- Closes the gear opening under a toy spider robot, keeps fingers out, and holds a shaft and the wheel axle in place. 60,000 a year.
- Datum: x forward, y left, z above the floor. The belly is at z = 16, open from x = −50.4 to −23.5, y = ±11.
- Shaft: 2 mm thick, 26 long, at x = −36, z = 22. Axle: 3 mm, at x = −45.8, z = 12.
- The body has the upper half-bearings of both, at y = ±10.5 to ±13.4. Those of the axle are 6.4 mm long in x. Beside the opening, notches in the belly from x = −39.4 to −32.6, out to y = ±16.2, let supports rise to the shaft; past the shaft's ends there is room up to z = 24. Wheel hubs start at y = ±13.75.
- On the shaft: gears of radius 11.4 (y = 1.6 to 4.6, hub to 5, thrusting left) and 9.5 (y = −6.3 to −9.1). On the axle: radius 5.5 (y = −5.9 to −9.5).
- Fixing points in the belly: (−57.5, 0), (−27.5, ±15.6), with 1.8 mm pilot holes.
- Keep at least 4 mm above the floor. Expect dust and drops.

The axle gear reaches down to z = 6.5, and the floor clearance must be 4 mm. A 1.6 mm wall with its outside at z = 4.5 fits between, leaving 0.4 mm under the teeth. The pan rises toward the front, where the gears leave room.

ABS moulding gives pan and bearings in one shot. The lower half-bearings of the axle are open upward, and so are the V-shaped seats for the shaft, so the core forms them without slides. Axle, shaft and gears can be laid in the pan and brought up into the body together.

The toy's weight pushes the axle up into the body. The cover and its screws carry only drops and gear forces.

Ribs 0.25 mm beyond each end of the shaft keep it from wandering. Another rib stands 0.2 mm from the large gear's hub and takes its thrust. Three ears, 1.6 mm thick, have 2.5 mm holes for thread-forming screws.

CAD program (build123d, mm):

```python
"""Gear cover."""

import math
from functools import cache
from build123d import *

WALL = 1.6
DRAFT = 1
BELLY = 16
MODULE = 0.5
CROWN = (44, 10)
REDUCER = (44, 18)
IDLER = 36
AXLE_GEAR = 20
UPPER = (-36, 35.5)
LOWER = (UPPER[0], UPPER[1] - MODULE * (CROWN[1] + REDUCER[0]) / 2)
REDUCER_ENDS = (-5, 3.3)
SHAFT_D, SHAFT_L, SHAFT_PLAY, SHAFT_SLIP = 2, 26, 0.15, 0.05  # play in a gear, and in a seat
CHEEK_Y = 10.5
WHEEL_D = 24
WHEEL_Y = (16.2, 21.2)
AXLE_D = 3
AXLE = (LOWER[0] - math.sqrt((MODULE * (IDLER + AXLE_GEAR) / 2) ** 2 - (LOWER[1] - WHEEL_D / 2) ** 2), WHEEL_D / 2)
LUG_HALF = 3.2
LUG_Y = 13.4
KEEL = [(-53.9, BELLY, 0), (-53.6, 4.5, 7), (-41, 4.5, 6), (-27.5, 9.6, 7), (-22.4, BELLY, 0)]  # x, z
KEEL_SCREWS = [(-57.5, 0), (-27.5, 15.6), (-27.5, -15.6)]
CLEAR = 2.5
SHELF = 1.6


def slope(degrees):
    return math.tan(math.radians(degrees))


def rectangle(x0, x1, y0, y1, r=0):
    return [(x0, y0, r), (x1, y0, r), (x1, y1, r), (x0, y1, r)]


def closed(arcs):
    """A face from arcs (start, middle, end), or sharp corners, joined by straight lines."""
    edges = []
    for this, following in zip(arcs, arcs[1:] + arcs[:1]):
        if len(this) == 3:
            edges.append(Edge.make_three_point_arc(*this))
        edges.append(Edge.make_line(this[-1], following[0]))
    return Face(Wire(edges))


def rounded(corners, inset=0):
    """A polygon with rounded corners, moved inward by inset."""
    points, arcs = [Vector(x, y) for x, y, _ in corners], []
    for k, (_, _, r) in enumerate(corners):
        into, out = (points[k] - points[k - 1]).normalized(), (points[(k + 1) % len(points)] - points[k]).normalized()
        turn = math.atan2(into.cross(out).Z, into.dot(out))
        inward = Vector(0, 0, 1).cross(into + out).normalized()
        corner = points[k] + inward * (inset / math.cos(turn / 2))
        if not r:
            arcs.append([corner])
            continue
        r = max(r - inset * math.copysign(1, turn), 0.2)
        reach, rise = r * abs(math.tan(turn / 2)), r / math.cos(turn / 2) - r
        arcs.append([corner - into * reach, corner + inward * math.copysign(rise, turn), corner + out * reach])
    return closed(arcs)


def belt(circles, inset=0):
    """The outline of a belt round circles; a negative radius presses it in from outside."""
    circles = [(Vector(x, y), r - inset) for x, y, r in circles]
    if len(circles) == 1:
        return Face(Wire.make_circle(circles[0][1], Plane(circles[0][0])))
    normals = [math.atan2((b - a).Y, (b - a).X) - math.acos((r - s) / (b - a).length) for (a, r), (b, s) in zip(circles, circles[1:] + circles[:1])]
    arcs = []
    for k, (centre, r) in enumerate(circles):
        sweep = (normals[k] - normals[k - 1]) % math.copysign(math.tau, r)
        arcs.append([centre + Vector(math.cos(a), math.sin(a)) * r for a in (normals[k - 1] + sweep * t for t in (0, 0.5, 1))])
    return closed(arcs)


def drafted(outline, sizes, z0, z1, inset=0, draft=DRAFT, plane=Plane.XY):
    """A prism of that outline at z0, narrowing toward z1 by its draft."""
    ends = [(z0, inset), (z1, inset + abs(z1 - z0) * slope(draft))]
    return Solid.make_loft([plane.offset(z) * outline(sizes, i).outer_wire() for z, i in ends], ruled=True)


def pad(outline, sizes, z0, z1, inset=0, draft=DRAFT, plane=Plane.XY, mode=Mode.ADD):
    add(drafted(outline, sizes, z0, z1, inset, draft, plane), mode=mode)


def pocket(outline, sizes, z0, z1, inset=0, draft=DRAFT, plane=Plane.XY):
    pad(outline, sizes, z0, z1, inset, draft, plane, Mode.SUBTRACT)


def boss(x, y, d, z0, z1, draft=0, plane=Plane.XY, mode=Mode.ADD):
    """A round feature of diameter d at z0, narrowing toward z1."""
    at = Plane(plane.from_local_coords((x, y, z0)), plane.x_dir, plane.z_dir * math.copysign(1, z1 - z0))
    high = abs(z1 - z0)
    add(Solid.make_cone(d / 2, d / 2 - high * slope(draft), high, at) if draft else Solid.make_cylinder(d / 2, high, at), mode=mode)


def bore(x, y, d, z0, z1, draft=0, plane=Plane.XY):
    boss(x, y, d, z0, z1, draft, plane, Mode.SUBTRACT)


def block(x0, x1, y0, y1, z0, z1, draft=0, mode=Mode.ADD):
    pad(rounded, rectangle(*sorted((x0, x1)), *sorted((y0, y1))), z0, z1, 0, draft, mode=mode)


def wall(x0, x1, y0, y1, z0, top):
    """A rib with those sizes at its top."""
    pad(rounded, rectangle(*sorted((x0, x1)), *sorted((y0, y1))), z0, top, -abs(top - z0) * slope(0.5), 0.5)


def keel(depth):
    """The gear cover's pan, at that depth under its outside."""
    sides = drafted(rounded, rectangle(-70, 0, depth - CHEEK_Y - WALL, CHEEK_Y + WALL - depth), BELLY, 0)
    outline = [(KEEL[0][0], BELLY + 5, 0), *KEEL[1:-1], (KEEL[-1][0] + 4, BELLY + 5, 0)]
    return drafted(rounded, outline, -20, 20, depth, 0, Plane.XZ) & sides


def axle_notches():
    """Room in the gear cover for the base's lugs, and the lower halves of the axle's bearings."""
    with BuildPart() as part:
        block(AXLE[0] - LUG_HALF - 0.2, AXLE[0] + LUG_HALF + 0.2, -WHEEL_Y[0], WHEEL_Y[0], BELLY + 1, AXLE[1], 0.5)
        boss(*AXLE, AXLE_D + SHAFT_PLAY, -LUG_Y - 0.5, LUG_Y + 0.5, plane=Plane.XZ)
    return part.part


@cache
def make_gear_cover():
    """A pan that keeps fingers from the lower gears, and carries their shaft and the axle up into the base"""
    x, z = LOWER
    v = (SHAFT_D + SHAFT_SLIP) / math.sqrt(2)
    with BuildPart() as part:
        add(keel(0))
        for ear_x, ear_y in KEEL_SCREWS:
            root = (ear_x, math.copysign(CHEEK_Y + 1, ear_y), 3.2) if ear_y else (KEEL[0][0], 0, 3.2)
            pad(belt, [(ear_x, ear_y, 3), root], BELLY, BELLY - SHELF, draft=0)
            bore(ear_x, ear_y, CLEAR, BELLY, BELLY - SHELF)
        boss(*AXLE, 2 * LUG_HALF, -LUG_Y, LUG_Y, plane=Plane.XZ)
        add([keel(WALL), axle_notches()], mode=Mode.SUBTRACT)
        for side in (1, -1):
            with BuildPart():  # an upright with a V for the shaft, and a rib across the shaft's end
                block(x - LUG_HALF, x + LUG_HALF, side * CHEEK_Y, side * LUG_Y, BELLY, z - 0.05, 0.5)
                pocket(rounded, [(x, z - v, 0.5), (x + v, z, 0), (x - v, z, 0)], -20, 20, draft=0, plane=Plane.XZ)
                block(x - 0.9, x + 0.9, side * (SHAFT_L / 2 + 0.25), side * (SHAFT_L / 2 + 1.6), BELLY, z + 1.5, 0.5)
        with BuildPart():  # takes the reduction gear's end thrust
            wall(x - 0.7, x + 0.7, 0.2 - REDUCER_ENDS[0], CHEEK_Y + 0.6, 4, z - SHAFT_D / 2 - 0.3)
            add(keel(WALL / 2).fuse(drafted(rounded, rectangle(x - 5, x + 5, 0, CHEEK_Y + 1), BELLY - 1, z, draft=0)), mode=Mode.INTERSECT)
    return part.part


result = make_gear_cover()
```
